- Closes a service window in each side of a robot's wrist housing. Behind it lie two motors, a slip ring and thin leads.
- Datum: x along the forearm from the elbow, z up from the forearm's axis.
- The housing's side spans x 45 to 98 and z -49 to 30. Its upper and lower edges are rounded by 2 mm, so it is flat from z -47 to 28. The window spans x 52 to 92 and z -29 to 11.
- M3 threads, right through the 8 mm wall: (56, 17), (89, 17), (56, -35), (72, -35), (89, -35).
- In front, the next piece of the wrist stands out from x 102 onward.
- The arm's slewing clutch lets it press sideways against a door frame with up to 80 N, right on the cover.
- Rain and dust must stay out.
- Both sides have the same window and threads.
- 300 a year.

A flat plate is enough. I cut it by laser from 3 mm 6061-T6. Taken as a strip 40 mm wide across the 40 mm window, it sees 80 x 40 / 4 / (40 x 3² / 6) = 13 MPa from the door frame.

It measures 52 x 75 mm, from x 46 to 98 and z -47 to 28. That overlaps the window by 6 mm in front and behind, and by 17 mm or more above and below, a flat land wide enough for sealant. It stays 1 to 2 mm inside the housing's free edges, so that it never overhangs them. Above and below, it ends just where the flat does. The corners are rounded by 1.5 mm.

Five 3.4 mm holes clear the M3 screws. The threads open into the housing, so the screws are set in medium threadlocker, which seals them against rain. Both faces are plain, so the same plate fits either side of the wrist.

CAD program (OpenSCAD, mm):

```openscad
// Wrist cover.

$fn = 96;

WRIST_X = [37, 98];
WRIST_STEP = 45;
WRIST_Z = [-49, 30];
WRIST_COVER_T = 3;
CLEARANCE = 3.4;  // for M3
CORNER_R = 1.5;
eps = 0.01;

// A rectangle between coordinates, with its corners rounded.
module oblong(a, b, r) {
    translate([a[0] + r, b[0] + r])
        offset(r = r)
            square([a[1] - a[0] - 2 * r, b[1] - b[0] - 2 * r]);
}

// Extrudes an (x, z) outline along y, centred on y = 0.
module slab(t) {
    rotate([90, 0, 0])
        linear_extrude(height = t, center = true)
            children();
}

WRIST_COVER_HOLES = [[56, 17], [89, 17], [56, -35], [72, -35], [89, -35]];

difference() {
    slab(WRIST_COVER_T)
        oblong([WRIST_STEP + 1, WRIST_X[1]], [WRIST_Z[0] + 2, WRIST_Z[1] - 2], CORNER_R);

    for (c = WRIST_COVER_HOLES)
        translate([c[0], 0, c[1]])
            rotate([90, 0, 0])
                cylinder(d = CLEARANCE, h = WRIST_COVER_T + 2 * eps, center = true);
}
```
